A micro servo's train needs a middle gear that takes a reduction of about 3.5:1 and passes the drive on at 3:1. It turns loose on a 1.8 mm steel shaft that itself moves slowly. Heights are from the gear's underside, which rests on a plastic boss; an acetal washer, 3.38 mm across, lies above it at 2.9 mm and has 0.15 mm of play upward. Both mates share one axis 6.1 mm away. The driving pinion has 11 teeth of module 0.25, 20°, profile shift +0.65, tip 3.5 mm, and spans -0.35 to 1.25. The driven wheel has 30 teeth of module 0.3, profile shift -0.25, tip 9.56 mm, and spans 1.25 to 2.55. The case walls stand 5.03 mm from the shaft, and another wheel turns 0.35 mm below. At stall the gear carries 0.038 N m. Annual need: 100,000.

The walls limit the wheel. With 38 teeth of module 0.25 it is 9.7 mm across and clears them by 0.18 mm, for a ratio of 3.45:1. A negative profile shift of 0.75 brings it to the 6.1 mm centres with its 11-tooth mate.

The pinion has 10 teeth of module 0.3. Its roots are 2.52 mm across and the bore is 1.82 mm, so only 0.35 mm of steel remains between them. That calls for a strong steel: 42CrMo4 at 52 HRC. Wheel and pinion are moulded as one from powder, because a hob couldn't run out between them, and the bore is broached before hardening.

The wheel is 0.9 mm thick and the pinion 2 mm long, which fills the height up to the washer. The pinion's end is conical. It leads the next wheel into mesh, and its 3 mm end face rubs only on the washer. A sunk gate keeps its scar off the wheel below.

CAD program (CadQuery, mm):

```python
"""Centre gear."""

from math import acos, asin, cos, pi, radians, sin, sqrt, tan
import cadquery as cq


class Gear:
    def __init__(self, module, teeth, shift, tip_d, root_d, width, pressure_angle=20):
        self.module, self.teeth, self.shift = module, teeth, shift
        self.tip_d, self.root_d, self.width = tip_d, root_d, width
        self.pressure_angle = pressure_angle


LEAD_IN = 0.3
CENTRE_WHEEL = Gear(0.25, 38, -0.75, 9.7, 8.56, 0.9)
CENTRE_PINION = Gear(0.3, 10, 0.6, 3.88, 2.52, 2)
BACKLASH, ROOT_FILLET = 0.012, 0.3  # off each gear's teeth; in modules
TOOTH_LEAD_IN, TOOTH_TAPER = 0.25, 60  # the pinions' ends are conical: they lead the next wheel in, and only their hubs bear the gear above
RUNNING_PLAY = 0.02
GATE_R, GATE_DIMPLE_D, GATE_DIMPLE_DEPTH = 3, 1.3, 0.1  # the large wheels' gates are sunk, so that their scars clear the wheel below
SHAFT_D = 1.8


def spot(r, angle):
    return (r * cos(angle), r * sin(angle))


def tooth_outline(gear):
    """Involute teeth with rounded roots, the first one on +x. Under the base circle the flanks are radial."""
    alpha, pitch = radians(gear.pressure_angle), 2 * pi / gear.teeth
    base, root, tip = gear.module * gear.teeth / 2 * cos(alpha), gear.root_d / 2, gear.tip_d / 2
    thickness = gear.module * (pi / 2 + 2 * gear.shift * tan(alpha)) - BACKLASH

    def half(r):
        roll = acos(min(base / r, 1))
        return thickness / (gear.module * gear.teeth) + tan(alpha) - alpha - tan(roll) + roll

    # The fillet meets the flank at the radius foot, and the root circle at the angle toe.
    blend = ROOT_FILLET * gear.module
    centre = root + blend
    foot, toe = sqrt(centre ** 2 - blend ** 2), half(base) + asin(blend / centre)
    radii = [base + (tip - base) * t for t in (0, 0.15, 0.4, 0.7, 1)]

    outline = cq.Workplane("XY").moveTo(*spot(foot, -half(foot)))
    for a in (k * pitch for k in range(gear.teeth)):
        outline = (
            outline
            .lineTo(*spot(base, a - half(base)))
            .spline([spot(r, a - half(r)) for r in radii[1:]], includeCurrent=True)
            .threePointArc(spot(tip, a), spot(tip, a + half(tip)))
            .spline([spot(r, a + half(r)) for r in radii[-2::-1]], includeCurrent=True)
            .lineTo(*spot(foot, a + half(foot)))
            .tangentArcPoint(spot(root, a + toe), relative=False)
            .threePointArc(spot(root, a + pitch / 2), spot(root, a + pitch - toe))
            .tangentArcPoint(spot(foot, a + pitch - half(foot)), relative=False)
        )
    return outline.close()


def pinion_blank(pinion, lead_in):
    """A pinion on z = 0, with a conical end."""
    rise = tan(radians(TOOTH_TAPER))
    end = pinion.tip_d / 2 - lead_in * rise
    cone = cq.Solid.makeCone(end + pinion.width * rise, end, pinion.width)
    return tooth_outline(pinion).extrude(pinion.width).intersect(cq.Workplane(obj=cone))


def gate_dimple():
    return cq.Workplane(obj=cq.Solid.makeCone(
        GATE_DIMPLE_D / 2, GATE_DIMPLE_D / 2 - GATE_DIMPLE_DEPTH, GATE_DIMPLE_DEPTH, pnt=cq.Vector(GATE_R, 0, 0)
    ))


wheel = CENTRE_WHEEL
pinion = CENTRE_PINION
bore_d = SHAFT_D + RUNNING_PLAY

result = (
    tooth_outline(wheel)
    .extrude(wheel.width)
    .union(pinion_blank(pinion, TOOTH_LEAD_IN).translate((0, 0, wheel.width)))
    .cut(gate_dimple())
    .faces("<Z")
    .workplane(origin=(0, 0, 0))
    .cskHole(bore_d, bore_d + 2 * LEAD_IN, 90)
)
```
